Lifted out by hand with 1 kg of wet debris, this piece holds a pool cleaner's two filter cartridges (212 × 93.5 × 13 mm, upright, one at each end) and lets water reach the pump only through them. From the machine's centre at floor level (x along travel, y across), side frames stand at y ±148 with ledges in to y ±144 at height 155, and bulkheads at x ±67 support it at height 60. Between them sits a motor unit, x ±50, up to height 170; its 75 mm pump duct rises at x 15 through an 82 mm sealing rim at height 194. Water comes in through floor slots of 12 by 96 mm at (90.5, ±62) and (−90.5, 0), height 18. The body's end walls stand at x ±100 and lean outward from about height 47. Baffles on the side frames reach in to y ±126 at x ±60, from height 60 to 155, and close the gaps beside this piece. Each frame also has a 20 mm collar round a cable hole, in to y ±144 at height 153: at x −28 on the right (−y) and x 28 on the left. Each end has a door on a 3 × 40 mm pin at x ±95, height 155.5, 138 mm from the centre line, and a latch on the opposite side that hooks in at height 128. Suction is 3 kPa; 30,000 a year.

Two chambers and a cowl that bridges the motor unit make one lift-out piece, injection moulded in ABS with 2.5 mm walls. Both filters then come out in one move.

Each chamber is 264 mm wide and widens upward with the body's end wall, which gives about a litre for debris. Spouts reach down to the floor slots. Rubber flaps can snap into holes beside each one to keep the catch in.

The cowl's roof, at height 197, shuts on the duct's rim. Suction presses it down with about 0.003 × (120 × 294 − 5,300) = 90 N, which helps the seal. Its side walls run on as a bar at each end, on which the cartridge's head shuts, and rails hold the cartridge's edges.

Gussets hang the chambers on the cowl, because the open windows behind the cartridges leave little wall there. Two fins on the roof, one for each hand, are the grips.

The model, in CadQuery:

```python
"""Filter bucket."""

import math
import cadquery as cq

PUMP_X = 15
CABLE_X, CABLE_H = -28, 153
THIN = 2.5
DRAFT = 0.6
ROOT_R = 0.8  # at the roots of ribs and bosses; inside corners between walls have half the wall
SHUT_OFF = 3  # degrees of draft where a mould's halves shut on each other
FRAME_Z = 148
CABLE_COLLAR = 20
FLOOR_H = 18
INTAKE_X, INTAKE_W, INTAKE_L = 90.5, 12, 96
INTAKES = [(1, -62), (1, 62), (-1, 0)]  # end, y
STUD_D = 4
BUCKET_X0, BUCKET_X1, BUCKET_Y, BUCKET_FOOT, BUCKET_TOP = 60, 130, 132, 60, 156
COWL_X, COWL_Y, COWL_H, COWL_HOLE, GRIP_FIN_Y = BUCKET_X0 - 0.2, FRAME_Z - 1, 197, 76.2, 120
BAFFLE_Z, BAR_H, SHUT = 126, 146, 0.2  # SHUT: the play of faces that lie on each other round the suction room
CARTRIDGE_X = 63.5
CARTRIDGE_W = 212
CARTRIDGE_T = 13
DOOR_X = 95
DOOR_Y = 138
DOOR_H = 155.5
DOOR_PIN = 3
DOOR_PIN_L = 40
LATCH_H = 128
DOOR_PIN_HOLE = DOOR_PIN - 0.08  # a press fit for a solid ISO 2338 pin


def tan(degrees):
    return math.tan(math.radians(degrees))


def box(x0, x1, y0, y1, radius=0):
    return [(x0, y0, radius), (x1, y0, radius), (x1, y1, radius), (x0, y1, radius)]


def moved_in(points, inset):
    """Corners moved to the left of their way, which is inward on an anticlockwise outline."""
    spots, out = [cq.Vector(p[0], p[1]) for p in points], []
    for k, spot in enumerate(spots):
        ways = [(spot - spots[k - 1]).normalized(), (spots[(k + 1) % len(spots)] - spot).normalized()]
        left = [cq.Vector(-way.y, way.x) for way in ways]
        out.append(spot + (left[0] + left[1]) * (inset / (1 + left[0].dot(left[1]))))
    return out


def outline(points, plane="XY", offset=0, inset=0):
    """A closed wire through corners (x, y, corner radius), drawn in by inset."""
    if sum(a[0] * b[1] - b[0] * a[1] for a, b in zip(points, points[1:] + points[:1])) < 0:
        points = points[::-1]
    spots, bends = moved_in(points, inset), []
    for k, spot in enumerate(spots):
        come, go = (spot - spots[k - 1]).normalized(), (spots[(k + 1) % len(spots)] - spot).normalized()
        turn = math.atan2(come.cross(go).z, come.dot(go))
        radius = max(points[k][2] - inset * math.copysign(1, turn), 0.3) if points[k][2:] and points[k][2] else 0
        back = radius * math.tan(abs(turn) / 2)
        bends.append((spot - come * back, spot + go * back, radius))
    path = cq.Workplane(plane).workplane(offset=offset).moveTo(bends[0][1].x, bends[0][1].y)
    for start, end, radius in bends[1:] + bends[:1]:
        path = path.lineTo(start.x, start.y)
        if radius:
            path = path.tangentArcPoint((end.x, end.y), relative=False)
    return path.close()


def lofted(sections):
    return cq.Workplane(obj=cq.Solid.makeLoft([section.val() for section in sections], True))


def drafted(points, z0, z1, inset=0, plane="XY"):
    """An extrusion from z0 that narrows toward z1."""
    return lofted([outline(points, plane, z, inset + abs(z - z0) * tan(DRAFT)) for z in (z0, z1)])


def waisted(points, half):
    """An extrusion to both sides of a parting on z = 0, with draft each way."""
    return lofted([outline(points, "XY", z, abs(z) * tan(DRAFT)) for z in (-half, 0, half)])


def rib(a, b, z0, z1, thickness=2):
    way = cq.Vector(*b) - cq.Vector(*a)
    plane = cq.Plane(origin=(*a, 0), xDir=way, normal=(0, 0, 1))
    return drafted(box(0, way.Length, -thickness / 2, thickness / 2), z0, z1, plane=plane)


def across(points, plane, half, inset=0):
    """A profile on the plane, extruded to both sides of it."""
    return outline(points, plane, -half, inset).extrude(2 * half)


def gusset(points, y, root, tip, thickness):
    """A web with a profile in x and z, which stands at y and thins from the height of its root to that of its tip."""
    thick, thin = thickness / 2, thickness / 2 - abs(tip - root) * tan(DRAFT)
    return across(points, "XZ", 200).intersect(across([(y - thick, root), (y + thick, root), (y + thin, tip), (y - thin, tip)], "YZ", 200))


def corners(body, way, wanted):
    """The sharp outside (way 1) or inside (-1) edges of a body, among those that are wanted."""
    shape = body.val()

    def sharp(edge):
        faces = edge.ancestors(shape, "Face").Faces()
        if len(faces) != 2:
            return False
        spot = edge.positionAt(0.5)
        one, two = [face.normalAt(spot).normalized() for face in faces]
        if one.cross(two).Length <= 0.5:
            return False
        # beside an inside edge this spot lies in the material, beside an outside edge in the air
        return shape.isInside(spot + (one - two) * 0.005) == (way < 0)

    return body.edges().filter(wanted).filter(sharp)


def rounded(form, radius, mouth):
    """A wall's outside or its hollow, with every edge rounded but those of its open end at z = mouth."""
    return corners(form, 1, lambda e: abs(e.Center().z - mouth) > 0.1).fillet(radius)


def intake(end, y, out=0):
    return box(end * INTAKE_X - INTAKE_W / 2 - out, end * INTAKE_X + INTAKE_W / 2 + out, y - INTAKE_L / 2 - out, y + INTAKE_L / 2 + out, 3 + out)


def studs(width, length):
    """Where a flap's two studs lie, from the middle of the opening that it shuts."""
    return [(-width / 2 - 1.5, side * (length / 2 + 8)) for side in (-1, 1)]


def at_ends(body):
    return body.union(body.rotate((0, 0, 0), (0, 0, 1), 180))


BUCKET_FLOOR = BUCKET_FOOT + THIN
BAR_X = COWL_X + (DOOR_H - BAR_H) * tan(DRAFT)
JAMB_Y, JAMB_BEVEL, JAMB_FLARE = CARTRIDGE_W / 2 - 7, 15, 25  # the jambs spread toward the floor over this height
LUG_T, RAIL_ROOT = 5, 0.5
DOOR_LUGS = [(DOOR_X + side * DOOR_PIN_L / 2, DOOR_X + side * (DOOR_PIN_L / 2 - LUG_T)) for side in (-1, 1)]


def chamber_plan(x0, x1, half, back=1.5):
    return [(x0, -half, back), (x1, -half, 6), (x1, half, 6), (x0, half, back)]


def chamber_form(inset):
    profile = [(40, BUCKET_FOOT), (102.8, BUCKET_FOOT, 4), (103.2, 67, 4), (BUCKET_X1 + 5, 102), (BUCKET_X1 + 5, 220), (40, 220)]
    plan = chamber_plan(BUCKET_X0, BUCKET_X1, BUCKET_Y, 1.5 + inset)
    return across(profile, "XZ", 150, inset).intersect(drafted(plan, BUCKET_TOP + inset, 50, inset=inset - inset * tan(DRAFT)))


def cartridge_window():
    """Its halves outside and inside a plane that leans from the bar to the floor's edge; the jambs are bevelled away from that plane, which gives both their draft."""
    def section(deep, z, flare=0):
        x, near = BAR_X + (BAR_H - z) * tan(SHUT_OFF), JAMB_Y + flare
        far = near + abs(deep) * tan(JAMB_BEVEL)
        return outline([(x, -near), (x + deep, -far), (x + deep, far), (x, near)], offset=z)
    outside = [section(-6, BUCKET_FOOT - 1, JAMB_FLARE * tan(SHUT_OFF)), section(-6, BUCKET_FOOT - 1 + JAMB_FLARE), section(-6, BAR_H)]
    return [lofted(sections) for sections in (outside, [section(6, BUCKET_FLOOR), section(6, BUCKET_TOP + 2)])]


def cowl_form(inset):
    form = drafted(box(-COWL_X, COWL_X, -COWL_Y, COWL_Y, THIN + 1.5), DOOR_H - inset, COWL_H - inset, inset=inset)
    return rounded(form, 1.5 * THIN - inset, DOOR_H - inset)


def cowl_notch():
    """Sits over the collar round the cable's plug."""
    return cq.Workplane("XZ", origin=(CABLE_X, 4 - COWL_Y, CABLE_H)).circle((CABLE_COLLAR + SHUT) / 2).extrude(FRAME_Z + 1 - (COWL_Y - 4))


rail_x, rail_y = CARTRIDGE_X + CARTRIDGE_T + 0.35, CARTRIDGE_W / 2 + 0.4
rail = [(BUCKET_X0 + 1.3, rail_y), (rail_x, rail_y, ROOT_R), (rail_x, rail_y - 6), (rail_x + 3.2, rail_y - 6), (rail_x + 3.2, rail_y + 3.2, 3), (BUCKET_X0 + 1.3, rail_y + 3.2)]

chamber = chamber_form(0).cut(rounded(chamber_form(THIN), THIN / 2, BUCKET_TOP + THIN))
for side in (-1, 1):  # rails for the cartridge
    chamber = chamber.union(drafted([(x, side * y, *r) for x, y, *r in rail], BUCKET_FLOOR - 1, BUCKET_TOP - 6))
chamber = corners(chamber, -1, lambda e: e.Length() > 50).fillet(RAIL_ROOT)
for half in cartridge_window():
    chamber = chamber.cut(half)
for side in (-1, 1):
    ys = sorted((side * (CARTRIDGE_W / 2 - 5.5), side * (BAFFLE_Z - 1.2)))
    chamber = chamber.union(drafted(box(COWL_X - 2, BUCKET_X0 + 2, *ys), BUCKET_TOP, BAR_H))
for x in (-6, 6):  # the door's latch catches under these ribs
    chamber = chamber.union(rib((DOOR_X + x, 1.5 - BUCKET_Y), (DOOR_X + x, -BUCKET_Y - 4), BUCKET_TOP - 0.5, LATCH_H, THIN))
lug = [(BUCKET_Y - 1.5, DOOR_H - 4.2), (DOOR_Y + 3.9, DOOR_H - 4, 3), (DOOR_Y + 4, DOOR_H), (DOOR_Y + 3.9, DOOR_H + 4, 3), (DOOR_Y - 3.9, DOOR_H + 4, 3), (DOOR_Y - 4, DOOR_H), (BUCKET_Y - 1.5, DOOR_H)]
for xs in DOOR_LUGS:
    chamber = chamber.union(across(lug, "YZ", 150).intersect(waisted(box(*sorted(xs), 100, 160), 15).translate((0, 0, DOOR_H))))
chamber = chamber.cut(cq.Workplane("YZ", origin=(60, DOOR_Y, DOOR_H)).circle(DOOR_PIN_HOLE / 2).extrude(70))

# the cowl's wall runs on as a bar, on which the cartridge's head shuts
end_parts = across([(COWL_X - THIN, DOOR_H), (COWL_X, DOOR_H), (BAR_X, BAR_H), (BAR_X - THIN, BAR_H)], "XZ", BAFFLE_Z - 2)
for y, reach in ((rail_y + 1.6, 53), (BAFFLE_Z - 2.6, 42)):  # gussets that hang the chamber on the cowl's roof
    slope = [(COWL_X - 1.5, BAR_H), (COWL_X - 1.5, COWL_H - 2), (reach, COWL_H - 2), (reach + 0.5, BUCKET_TOP + 6), (COWL_X - 4.5, BAR_H)]
    for side in (-1, 1):
        end_parts = end_parts.union(gusset(slope, side * y, COWL_H, BAR_H - 1, 2.8))
end_parts = end_parts.union(rib((-45, GRIP_FIN_Y), (45, GRIP_FIN_Y), COWL_H, COWL_H + 22, THIN))  # one grip for each hand
for x in (-42, -14, 14, 42):
    end_parts = end_parts.union(rib((x, GRIP_FIN_Y - 4), (x, GRIP_FIN_Y + 4), COWL_H, COWL_H + 20))

bucket = cowl_form(0).cut(cowl_form(THIN)).union(at_ends(end_parts))
bucket = corners(bucket, -1, lambda e: e.Center().z > COWL_H - 1).fillet(ROOT_R)
bucket = corners(bucket, -1, lambda e: BUCKET_TOP < e.Center().z < COWL_H - 1 and e.BoundingBox().ylen < 1).fillet(ROOT_R)
bucket = bucket.cut(
    cq.Workplane("XZ", origin=(PUMP_X, 0, 0))
    .polyline([(0, COWL_H - THIN), (COWL_HOLE / 2 + 1, COWL_H - THIN), (COWL_HOLE / 2, COWL_H - THIN / 2), (COWL_HOLE / 2 + 0.05, COWL_H), (0, COWL_H)])
    .close()
    .revolve(360, (0, 0, 0), (0, 1, 0))
)
bucket = bucket.cut(at_ends(cowl_notch())).union(at_ends(chamber))
for end, y in INTAKES:
    bucket = bucket.union(drafted(intake(end, y, THIN), BUCKET_FOOT + 0.5, FLOOR_H + SHUT))
bucket = corners(bucket, -1, lambda e: e.Center().z < BUCKET_FOOT + 0.5).fillet(THIN / 2)
for end, y in INTAKES:
    bucket = bucket.cut(drafted(intake(end, y), BUCKET_FLOOR, FLOOR_H))
    bucket = bucket.cut(
        cq.Workplane("XY", origin=(0, 0, BUCKET_FLOOR))
        .pushPoints([(end * (INTAKE_X + a), y + b) for a, b in studs(INTAKE_W, INTAKE_L)])
        .circle(STUD_D / 2)
        .extrude(-4)
    )

result = bucket
```
